The computer on our field rover sits in a plastic case that is open at the top. Design its cover. It lives in rain, comes off often, and someone will lean on it with 100 N.

Origin: the middle of the case's rim.
- Rim: 246 x 120 mm outside, 16 mm corner radii; opening 230 x 104 mm.
- M4 inserts at (±113, ±50) and (0, ±53), in round bosses 13 mm across that stand into the opening.
- A 3 mm foam gasket lies on the rim, with 8 mm holes round the inserts. It must end up 2 mm thick, however hard the screws are turned.
- An antenna and a socket go through the top at (-72, -12) and (12, -12). Their necks are 6.35 mm across, with nuts from below.
- The cover must find its place by itself.
- Yearly need: 10.

The gasket needs a fixed squeeze, so each screw passes a round pad, 8 mm across and 2 mm high. The pads go through the gasket's holes and land on the bosses, and further tightening changes nothing.

Pads, skirt and ribs in one piece at ten a year make this a nylon powder print. The rim part is 5 mm thick, with a 3 mm chamfer on top. Underneath, a skirt 10 mm deep and 103.2 mm wide enters the opening with 0.4 mm of play on each side. Lengthwise, two round recesses in the skirt fit over the middle bosses, also with 0.4 mm, and centre the cover.

Inside the skirt the top is 3 mm thick, with 2.5 mm ribs between four bays. A 100 N hand gives 100 x 0.104 / 4 = 2.6 N m; one 15 mm high rib alone would see 28 MPa. The screw holes are 4.8 mm, wide enough for the tolerances of two printed parts. The holes for antenna and socket are 6.5 mm, 0.15 mm wider than the necks, and through a bare gap rain would seep in over the computer. So antenna and socket each get a bead of neutral-cure silicone under the shoulder, all the way round, before the nut is tightened. Both stay in the cover when it comes off, so the bead is only renewed when one of them is replaced.

The part in OpenSCAD (millimetres):

```openscad
// Case lid. z = 0 is its underside, 2 mm above the case's rim. MAST_AT, WHITE_PLUG_AT, CASE_X and CASE_Y count from the rover's middle.

$fn = 96;
eps = 0.01;

PLATE = 3;
LID_HOLE = 4.8;  // ISO 273 coarse for M4, as lid and case are both printed
PRINT_PLAY = 0.4;
GASKET_GAP = 2;
CASE = [246, 120, 200];
CASE_X = 57;
CASE_Y = -48;
CASE_R = 16;
CASE_WALL = 2.5;
CASE_LID_T = 5;
LID_CORNERS = [226, 100];
LID_MIDDLES = [0, 106];
LID_BOSS = 13;
LID_PAD = 8;
CASE_RIM = [8, 4];
CASE_SKIRT = 10;
MAST_AT = [-15, -60];
WHITE_PLUG_AT = [69, -60];
ANTENNA_HOLE = 6.5;  // sealed by a bead of silicone under the fitting's shoulder
SIDES = [-1, 1];

// The corners of a screw pattern; two spots if one spacing is 0.
function grid(spacing) = [
    for (i = spacing[0] == 0 ? [0] : SIDES, j = spacing[1] == 0 ? [0] : SIDES)
        [i * spacing[0] / 2, j * spacing[1] / 2]
];

module rods(spots, d, z0, z1) {
    for (spot = spots)
        translate([spot[0], spot[1], z0])
            cylinder(d = d, h = z1 - z0);
}

module rounded(width, height, radius) {
    offset(r = radius)
        square([width - 2 * radius, height - 2 * radius], center = true);
}

LID_SCREWS = concat(grid(LID_CORNERS), grid(LID_MIDDLES));

length = CASE[0];
width = CASE[1];
lid_chamfer = 3;
skirt = [length - 36, width - 2 * (CASE_RIM[0] + PRINT_PLAY)];
bay = (skirt[0] - CASE_WALL) / 4;

module plate() {
    hull()
        for (spot = grid([length - 2 * CASE_R, width - 2 * CASE_R]))
            translate(spot) {
                cylinder(r = CASE_R, h = CASE_LID_T - lid_chamfer);
                translate([0, 0, CASE_LID_T - lid_chamfer])
                    cylinder(r1 = CASE_R, r2 = CASE_R - lid_chamfer, h = lid_chamfer);
            }
}

// it locates the lid
module lid_skirt() {
    translate([0, 0, -CASE_SKIRT])
        linear_extrude(CASE_SKIRT + eps)
            difference() {
                rounded(skirt[0], skirt[1], 8);
                for (spot = grid(LID_MIDDLES))
                    translate(spot)
                        circle(d = LID_BOSS + 2 * PRINT_PLAY);
            }
}

// ribs between
module bays() {
    for (i = [0:3])
        translate([(i - 1.5) * bay, 0, -CASE_SKIRT - eps])
            linear_extrude(CASE_SKIRT + eps + CASE_LID_T - PLATE)
                rounded(bay - CASE_WALL, skirt[1] - 2 * CASE_WALL, 13);
}

difference() {
    union() {
        difference() {
            union() {
                plate();
                lid_skirt();
            }
            bays();
        }
        rods(LID_SCREWS, LID_PAD, -GASKET_GAP, eps);  // the gasket is squeezed down to these pads
    }
    rods(LID_SCREWS, LID_HOLE, -GASKET_GAP - eps, CASE_LID_T + eps);
    rods([for (at = [MAST_AT, WHITE_PLUG_AT]) at - [CASE_X, CASE_Y]], ANTENNA_HOLE, 0, CASE_LID_T + eps);
}
```
